- Holds a prosthetic arm on the wearer's forearm and elbow, without a harness. Each one follows one wearer's scan.
- Datum: arm axis, x = 0 at the wrist, elbow toward −x.
- Reference limb: 57 mm across at x −130, 70 at −170, 71 at the elbow. The elbow's bony knobs lie on both sides, just ahead of x −201.
- Two half-shells surround it to x −171, their middles 31° and 211° clockwise from the top, seen from the elbow. Their inner radius is 31 mm at −113, 32 at −128, 36.8 at −150 and 38.8 at −171. A groove of 33.1 mm radius, x −117.2 to −113.2, holds this part; two 8 mm keys in each shell's groove, 10 mm to either side of the shell's middle, take twist.
- A lace closes each shell by 1.2 mm.
- Ahead of this part the far socket ends at x −113, with a cup for the end of the limb, 53.4 mm across at its rim.
- Two opposed muscle sensors, 41.4 × 18.8 mm, reach the skin at x −150, 81° and 261° round from the top, counted like the shells. Each one's 1.3 mm lead runs forward into a groove of the far socket, at 67° and 247°.
- Pull along the arm: 86 N. Skin contact, sweat, and the elbow must pass in and out daily.

Two jobs pull against each other: the tube must shrink with the shells, and the wings must be stiff enough to hang 86 N on the elbow. PA12 serves the wings, and slits give the tube its travel. The shells take about 4.8 mm out of the girth; four 3 mm slits, two of which run into the sensor windows, offer 12.

Sintering suits a shape that changes with every wearer. It lies so that the wings bend along the layers, and tumbling smooths it for the skin.

Inside each wing a pad stands about 6 mm proud, steep toward the knob and gentle toward the mouth, so that the elbow slides in more easily than out. I estimate a hold of 130 N, to be tested. An outside rib stiffens each wing, and the mouth has a thick rounded lip.

A bead of 32.9 mm radius sits in the shells' groove, notched for the keys. The sensor windows are 43 × 21.4 mm and bevelled toward the shells, from where the sensors come in. Vents let sweat out.

The model, in CadQuery:

```python
"""Near socket. Slit like a collet, so that the frames squeeze it onto the limb. z is up; its two wings spring over the elbow, and the arm hangs on their pads."""

import math
from itertools import accumulate
import cadquery as cq

FRAME_ROLL = 33
FRAME_START = -15.2
FRAME_END = -171
FRAME_BORE = [(FRAME_START, 25.1), (-102, 30.4), (-128, 32), (-150, 36.8), (FRAME_END, 38.8)]
BEAD_X, BEAD_R = (-117, -113.4), 32.9
BEAD_KEYS_Y = (6, 14)  # two keys in each frame's groove lie in notches of the bead, and take the arm's twist
SOCKET_PLAY, SOCKET_WALL, SOCKET_SPLIT = 0.1, 2.8, -113
SQUEEZE = 1.2
RING_END = -24
CUP_FLAT_R = 15
FLUTES, FLUTE_D, FLUTE_DEPTH, SOCKET_VENT_D = 20, 5, 1.6, 2.5
SOCKET_ROLL = 2
FLARE = [(-182, 39), (-196, 37.8), (-212, 37.6), (-232, 37.6)]
TRIM = [(-183, 38), (-183, 35), (-182, 27), (-180, 16), (-184, 7.5), (-196, 5.2), (-214, 4), (-223, 1), (-226, -5), (-220, -11), (-208, -17), (-195, -23), (-188, -30), (-185, -35), (-184, -38)]  # side view of the mouth: x, z
LIP_D, ELBOW_HALF = 5.6, 50
NEAR_BORE, NEAR_BORE_BLEND = [(-130, 28.5), (-170, 34.8), (-240, 35.6)], 80  # the limb's form
CONDYLE_PAD_AT, CONDYLE_PAD_TILT = (-210, -37.5, -6), 4  # in each wing a pad stands 6 proud, behind the elbow's bony knob; on wings of 30 N/mm the two hold about 130 N
CONDYLE_PAD = [(9, 0), (5, 6), (0, 8.3), (-8, 6.5), (-15, 2.5), (-17, 0)]  # x, radius: steep where it holds, gentle toward the mouth
SLIT_W, SLIT_END, SLIT_FLUTES = 3, -162, (-18, 166)  # four slits under the frames let the lace close the nylon socket
SWELL = [(-175, 8), (-179, -3), (-189, -9), (-202, -9), (-215, -6)]  # rib along each wing: x, z
NEAR_FLUTE_X, NEAR_FLUTES = (-130, -150, -170), (18, 36, 54, 72, 148, 166)
NEAR_VENTS = [(-177, 107), (-188, 114), (-181, 124), (-149, 124), (-143, 127), (-152, 134)]  # x, angle
DROP_VENT_X, DROP_VENT_ANGLE, DROP_VENT_D, DROP_VENT_TAIL = -156, 126, 3.4, 5.5
FLUTE_VENTS_X, VENTED_FLUTES, NEAR_VENT_DEPTH = (-140, -160), (18, 36, 54, 148, 166), 9
SENSOR_X, SENSOR_R, SENSOR_ANGLE, SENSOR_TILT = -150, 36.2, 50, 9  # over extensors and flexors, in line with the wings; the electrodes stand 1.6 proud of the socket
SENSOR_L, SENSOR_W, SENSOR_DEPTH, SENSOR_WALL = 39, 16.4, 3.4, 1.2
SENSOR_BOARD_T = 0.8
SENSOR_LEAD_Y = 4.6
STRAP_T = 0.6
LEAD_ANGLE = 2 * 360 / FLUTES
LEAD_GROOVE = 2.4
FAR = 120


def sin(degrees):
    return math.sin(math.radians(degrees))


def cos(degrees):
    return math.cos(math.radians(degrees))


def both(half):
    return -half, half


def radius_at(line, x):
    """The radius of an outline of (x, radius) points at x."""
    (x0, r0), (x1, r1) = next((pair for pair in zip(line, line[1:]) if x >= pair[1][0]), line[-2:])
    return r0 + (r1 - r0) * (x - x0) / (x1 - x0)


def radial(x, angle, r):
    """A place on the arm's circumference, with z pointing outward."""
    return cq.Location((0, 0, 0), (1, 0, 0), angle) * cq.Location((x, 0, r))


def position(place):
    return cq.Vector(place.toTuple()[0])


def slab(x, y, z):
    """A box between limits."""
    return cq.Workplane("XY", origin=(x[0], y[0], z[0])).box(x[1] - x[0], y[1] - y[0], z[1] - z[0], centered=False)


def turned(profile):
    """A profile of (x, radius) points, revolved about x."""
    return cq.Workplane("XZ").polyline(profile).close().revolve(360, (0, 0, 0), (1, 0, 0))


def placed(tool, places):
    """Copies of a tool, one at each place."""
    return cq.Workplane("XY").newObject([tool.val().moved(place) for place in places])


def socket_r(x):
    return radius_at(FRAME_BORE, x) - SOCKET_PLAY


def far_r(x):
    """The far socket falls away from the frames toward the lace."""
    return socket_r(x) - SQUEEZE * max(0, (RING_END - x) / (RING_END - SOCKET_SPLIT))


SENSOR = radial(SENSOR_X, SENSOR_ANGLE, SENSOR_R) * cq.Location((0, 0, 0), (0, 1, 0), SENSOR_TILT)


def bead_keys(inner, play=0):
    ring = turned([(BEAD_X[0] - 0.5, inner), (BEAD_X[0] - 0.5, BEAD_R + 0.5), (BEAD_X[1] + 0.3, BEAD_R + 0.5), (BEAD_X[1] + 0.3, inner)])
    return (
        ring
        .intersect(slab(both(2 * FAR), both(BEAD_KEYS_Y[1] + play), (0, FAR)))
        .cut(slab(both(2 * FAR), both(BEAD_KEYS_Y[0] - play), (0, FAR)))
    )


def sensor_room(length, width, z, corner):
    return cq.Workplane("XY").workplane(offset=z[0]).rect(length, width).extrude(z[1] - z[0]).edges("|Z").fillet(corner)


CUP_RIM_R = far_r(SOCKET_SPLIT) - SOCKET_WALL - 0.3
LEAD_EXIT = position(SENSOR * cq.Location((SENSOR_L / 2, SENSOR_LEAD_Y, -SENSOR_WALL - 1)))
LEAD_FLUTE = position(radial(SOCKET_SPLIT, LEAD_ANGLE, far_r(SOCKET_SPLIT) - FLUTE_DEPTH / 2))
NEAR_OUTLINE = [(x, socket_r(x) - 0.3) for x in (BEAD_X[1], -121, -128, -139, -150, -160, FRAME_END)] + FLARE
NEAR_VENT_MOUTHS = [radial(x, side * angle, radius_at(NEAR_OUTLINE, x) + 1)
                    for x, angle in [*NEAR_VENTS, *[(x, angle) for x in FLUTE_VENTS_X for angle in VENTED_FLUTES]] for side in (-1, 1)]


def wall_point(x, z, depth):
    """The point of the near socket's side view that lies so deep in its wall, on the -y side."""
    r = radius_at(NEAR_OUTLINE, x) - depth
    return cq.Vector(x, -math.sqrt(max(r * r - z * z, 0)), max(-r, min(z, r)))


def rolled_edge(path, diameters):
    """A round bead along a path on the socket's wall."""
    rings = []
    for k, d in enumerate(diameters):
        point, way = path.positionAt(k / (len(diameters) - 1)), path.tangentAt(k / (len(diameters) - 1))
        outward = cq.Vector(0, point.y, point.z)
        plane = cq.Plane(point, outward - way * outward.dot(way), way)
        rings.append(cq.Wire.makeCircle(d / 2, cq.Vector(0, 0, 0), cq.Vector(0, 0, 1)).moved(cq.Location(plane)))
    return cq.Solid.makeLoft(rings)


def limb_room():
    outline = [(BEAD_X[1], CUP_RIM_R), *NEAR_BORE, (NEAR_BORE[-1][0], 0), (BEAD_X[1], 0)]
    bends = cq.selectors.BoxSelector((NEAR_BORE[1][0] - 1, 1, -1), (NEAR_BORE[0][0] + 1, ELBOW_HALF, 1))
    profile = cq.Sketch().polygon([*outline, outline[0]]).vertices(bends).fillet(NEAR_BORE_BLEND)
    room = cq.Workplane("XY").placeSketch(profile).revolve(360, (0, 0, 0), (1, 0, 0))
    place = (
        cq.Location(CONDYLE_PAD_AT)
        * cq.Location((0, 0, 0), (0, 1, 0), CONDYLE_PAD_TILT)
        * cq.Location((0, 0, 0), (1, 0, 0), 180)
    )
    pad = cq.Workplane(cq.Plane(place)).spline(CONDYLE_PAD).close().revolve(360, (0, 0, 0), (1, 0, 0))
    return room.cut(pad).cut(pad.mirror("XZ"))


def elbow_room():
    """What lies behind the socket's mouth."""
    back = NEAR_BORE[-1][0]
    return (
        cq.Workplane("XZ")
        .spline(TRIM)
        .lineTo(TRIM[-1][0], -ELBOW_HALF)
        .lineTo(back, -ELBOW_HALF)
        .lineTo(back, ELBOW_HALF)
        .lineTo(TRIM[0][0], ELBOW_HALF)
        .close()
        .extrude(ELBOW_HALF, both=True)
    )


def near_socket_half():
    """The -y half, not yet hollow."""
    points = [wall_point(x, z, SOCKET_WALL / 2) for x, z in TRIM]
    mouth = cq.Edge.makeSpline(
        points,
        tangents=[cq.Vector(0, -1, 0), cq.Vector(0, 1, 0)],
        parameters=[0, *accumulate((b - a).Length for a, b in zip(points, points[1:]))],
        scale=False,
    )
    swell = cq.Edge.makeSpline([wall_point(x, z, 0.6) for x, z in SWELL])
    groove = cq.Edge.makeThreePointArc(*[cq.Vector(x, 0, radius_at(NEAR_OUTLINE, x) + FLUTE_D / 2 - FLUTE_DEPTH + 0.3) for x in NEAR_FLUTE_X])
    way = groove.tangentAt(0)
    flute = cq.Workplane(cq.Plane(groove.positionAt(0), way.cross(cq.Vector(0, 1, 0)), way)).circle(FLUTE_D / 2).sweep(groove)
    return (
        cq.Workplane("XZ")
        .spline(NEAR_OUTLINE)
        .lineTo(NEAR_OUTLINE[-1][0], 0)
        .lineTo(BEAD_X[1], 0)
        .close()
        .revolve(180, (0, 0, 0), (1, 0, 0))
        .cut(elbow_room())
        .union(rolled_edge(mouth, [LIP_D] * 41))
        .union(rolled_edge(swell, [0.6, 2.6, 3.6, 4, 4, 4, 3.6, 2.6, 0.6]))
        .cut(placed(flute, [radial(0, angle, 0) for angle in NEAR_FLUTES]))
        .solids()
    )


SENSOR_BOARD_Z = -SENSOR_DEPTH - SENSOR_BOARD_T
SENSOR_FLOOR_Z = SENSOR_BOARD_Z - SENSOR_WALL
SENSOR_CORNER = 3

half, foot = near_socket_half(), socket_r(BEAD_X[1]) - 1
turns = [radial(0, FRAME_ROLL - SOCKET_ROLL + frame, 0) for frame in (0, 180)]

part = half.union(half.mirror("XZ"), glue=True)
part = part.union(turned([(BEAD_X[1], foot), (BEAD_X[1], BEAD_R - 0.6), (BEAD_X[1] - 0.6, BEAD_R), (BEAD_X[0] + 0.6, BEAD_R), (BEAD_X[0], BEAD_R - 0.6), (BEAD_X[0], foot)]))  # the bead
part = part.cut(limb_room(), clean=False)
part = part.cut(placed(bead_keys(socket_r(BEAD_X[0]) - 0.1, 0.1), turns), clean=False)
part = part.cut(placed(sensor_room(SENSOR_L + 4, SENSOR_W + 5, (-12, 8), SENSOR_CORNER + 2), [turn * SENSOR for turn in turns]), clean=False)

# each window is bevelled toward its frame, from where the sensor comes in
window = cq.Face.makeFromWires(cq.Workplane("XY").rect(SENSOR_L + 3, SENSOR_W + 4).val())
window = window.fillet2D(SENSOR_CORNER + 2, window.Vertices()).moved(SENSOR * cq.Location((0, 0, SENSOR_FLOOR_Z - STRAP_T)))
part = part.cut(placed(cq.Workplane(obj=cq.Solid.extrudeLinear(window, cq.Vector(0, 0, SENSOR_L))), turns), clean=False)

run = LEAD_FLUTE - LEAD_EXIT
groove = cq.Location(cq.Plane(LEAD_EXIT, run, run.cross(cq.Vector(0, cos(LEAD_ANGLE), sin(LEAD_ANGLE)))))
lead = slab((0, run.Length + 1), both(LEAD_GROOVE / 2), (-FLUTE_DEPTH / 2, 10))
part = part.cut(placed(lead, [turn * groove for turn in turns]), clean=False)

vent = cq.Workplane("XY").circle(SOCKET_VENT_D / 2).extrude(-NEAR_VENT_DEPTH)
part = part.cut(placed(vent, NEAR_VENT_MOUTHS), clean=False)

r = DROP_VENT_D / 2
flank = math.degrees(math.asin(r / DROP_VENT_TAIL))
drop_vent = (
    cq.Workplane("XY")
    .moveTo(-DROP_VENT_TAIL, 0)
    .lineTo(-r * sin(flank), -r * cos(flank))
    .threePointArc((r, 0), (-r * sin(flank), r * cos(flank)))
    .close()
    .extrude(-NEAR_VENT_DEPTH)
)
part = part.cut(placed(drop_vent, [radial(DROP_VENT_X, angle, radius_at(NEAR_OUTLINE, DROP_VENT_X) + 2) for angle in both(DROP_VENT_ANGLE)]), clean=False)

slits = [*[radial(BEAD_X[1], angle, 0) for angle in SLIT_FLUTES], *[turn * radial(BEAD_X[1], SENSOR_ANGLE, 0) for turn in turns]]
slit = cq.Workplane("XY").workplane(offset=CUP_FLAT_R).slot2D(2 * (BEAD_X[1] - SLIT_END), SLIT_W).extrude(ELBOW_HALF)
part = part.cut(placed(slit, slits), clean=False)

result = part
```
